Tools bolt to this last part of a robot arm, so its outer face must follow ISO 9409-1-80-6-M8: pilots of 100 mm outside and 50 mm inside, and six M8 on an 80 mm circle. The firm also wants 8 and 6 mm dowel holes on that circle, right and left of the centre. From the tool's face, the reducer's 82 mm carrier lies 22 mm behind, with eight M6 threads on a 66 mm circle at ±19° and ±41° from the vertical, and a grease opening in its centre, with an O-ring of 40 mm bore and 2 mm cord round it in the carrier's face. The reducer's fixed case starts 28 mm behind. To zero the axis, a gauge fork goes over two 4 mm pins, one on the wrist's housing and one in this part's edge: 21 mm behind the tool's face and, with the 8 mm hole on the right, straight below the centre. Loads are 50 kg, 216 N·m of tilt and up to 491 N·m of twist. Tools are changed often. The firm makes 300 robots a year.

Frequent tool changes wear threads and pilots, so this is C45 steel, not aluminium, turned from bar and blackened. The seats are bored, and the holes drilled, then tapped or reamed where they need it.

The tool's face and the carrier fix 22 mm between them. A rim 4 mm longer reaches over the carrier and centres the flange on it, and still clears the fixed case by 2 mm. Outside it is 104 mm, which leaves a small shoulder behind the 100 mm pilot.

Two sets of screws share the face. The M6 heads sink 8 mm, below the tool's face, and their counterbores keep 4.4 mm of metal from the M8 threads. Those are 14 mm deep and blind, so no tool screw reaches the carrier. The grease plug sits at the bottom of the inner pilot, sunk far enough for a tool's spigot to pass over it. A 4 mm hole in the rim takes the pin that zeroes the axis.

CAD program (FreeCAD, mm):

```python
"""Tool flange."""

import math
import FreeCAD as App
import Part
from FreeCAD import Vector

WRIST_TO_FLANGE = 175
EDGE = 0.5  # lead-in chamfer
PRESS = 0.02
PITCH = {3: 0.5, 4: 0.7, 5: 0.8, 6: 1, 8: 1.25, 10: 1.5, 12: 1.75, 16: 2, 20: 2.5}
CLEARANCE = {3: 3.4, 4: 4.5, 5: 5.5, 6: 6.6, 8: 9, 10: 11, 12: 13.5, 16: 18, 20: 22}
COUNTERBORE = {4: 8, 5: 10, 6: 11, 8: 15, 10: 18, 12: 20, 20: 42}
GAUGE_PIN = 4


def polar(radius, angle):
    return radius * math.cos(math.radians(angle)), radius * math.sin(math.radians(angle))


def circle_of(d, count, start=0, spread=(0,)):
    """Points on a bolt circle; with spread, a group at each place."""
    return [polar(d / 2, start + 360 * k / count + off) for k in range(count) for off in spread]


def spin(outside):
    """Revolves a half section. The line is points (diameter, z), with z rising."""
    line = [(0, outside[0][1]), *outside, (0, outside[-1][1])]
    points = [Vector(d / 2, 0, z) for d, z in line]
    half = Part.Face(Part.makePolygon([*points, points[0]]))
    return half.revolve(Vector(0, 0, 0), Vector(0, 0, 1), 360)


def drilled(points, d, top, depth):
    return [Part.makeCylinder(d / 2, depth, Vector(x, y, top - depth)) for x, y in points]


def screw_holes(points, size, top, depth, sink):
    """Clearance holes for screws of that size. The heads bear at the height `top`, in counterbores `sink` high."""
    return drilled(points, CLEARANCE[size], top, depth) + drilled(points, COUNTERBORE[size], top + sink, sink)


def reamed(points, size, depth):
    """H7 holes. A blind one is drilled a little deeper than it is reamed."""
    return drilled(points, size, 0, depth) + drilled(points, size - 0.2, 0, depth + 1)


def tapped(points, size, depth):
    pitch = PITCH[size]
    return drilled(points, size, 0, depth) + drilled(points, size - pitch, 0, depth + 2.5 * pitch)


def gauge_hole(x, y, z, depth=6):
    """A blind H7 hole from a drill jig: it is reamed right down to the drill's point."""
    d, depth = GAUGE_PIN - 0.2, depth + 1
    inward = Vector(0, 1, 0)
    return [Part.makeCylinder(GAUGE_PIN / 2, depth + 1, Vector(x, y - 1, z), inward),
            Part.makeCone(d / 2, 0, 0.3 * d, Vector(x, y + depth, z), inward)]


CENTRE = [(0, 0)]
CARRIER = 82
CARRIER_SCREWS = circle_of(66, 2, 90, (-41, -19, 19, 41))
TURN_CARRIER_Y = 153
FLANGE_THICKNESS, TOOL_BOLTS, TOOL_DOWEL = WRIST_TO_FLANGE - TURN_CARRIER_Y, circle_of(80, 6, 30), [(40, 0)]
BOTTOM = -FLANGE_THICKNESS - 4

piece = spin([(104 - 2 * EDGE, BOTTOM), (104, BOTTOM + EDGE),
              (104, -6 - EDGE), (104 - 2 * EDGE, -6),
              (100 - PRESS, -6), (100 - PRESS, -EDGE),
              (100 - PRESS - 2 * EDGE, 0)])

features = {"carrier seat": [spin([(CARRIER + 2 * EDGE, BOTTOM), (CARRIER, BOTTOM + EDGE), (CARRIER, -FLANGE_THICKNESS)])],
            "inner pilot": [spin([(50, -6), (50, -EDGE), (50 + 2 * EDGE, 0)])],
            "tool screws": tapped(TOOL_BOLTS, 8, 14),
            "large dowel hole": reamed(TOOL_DOWEL, 8, 14),
            "small dowel hole": reamed([(-40, 0)], 6, 10),
            "carrier screws": screw_holes(CARRIER_SCREWS, 6, -8, FLANGE_THICKNESS - 8, 8),
            "grease outlet": drilled(CENTRE, 10, -11, FLANGE_THICKNESS - 11) + drilled(CENTRE, COUNTERBORE[10], -11 + 5, 5),
            "gauge hole": gauge_hole(0, -52, -21)}

for tools in features.values():
    for tool in tools:
        piece = piece.cut(tool)

result = piece.removeSplitter()
Part.show(result)
```
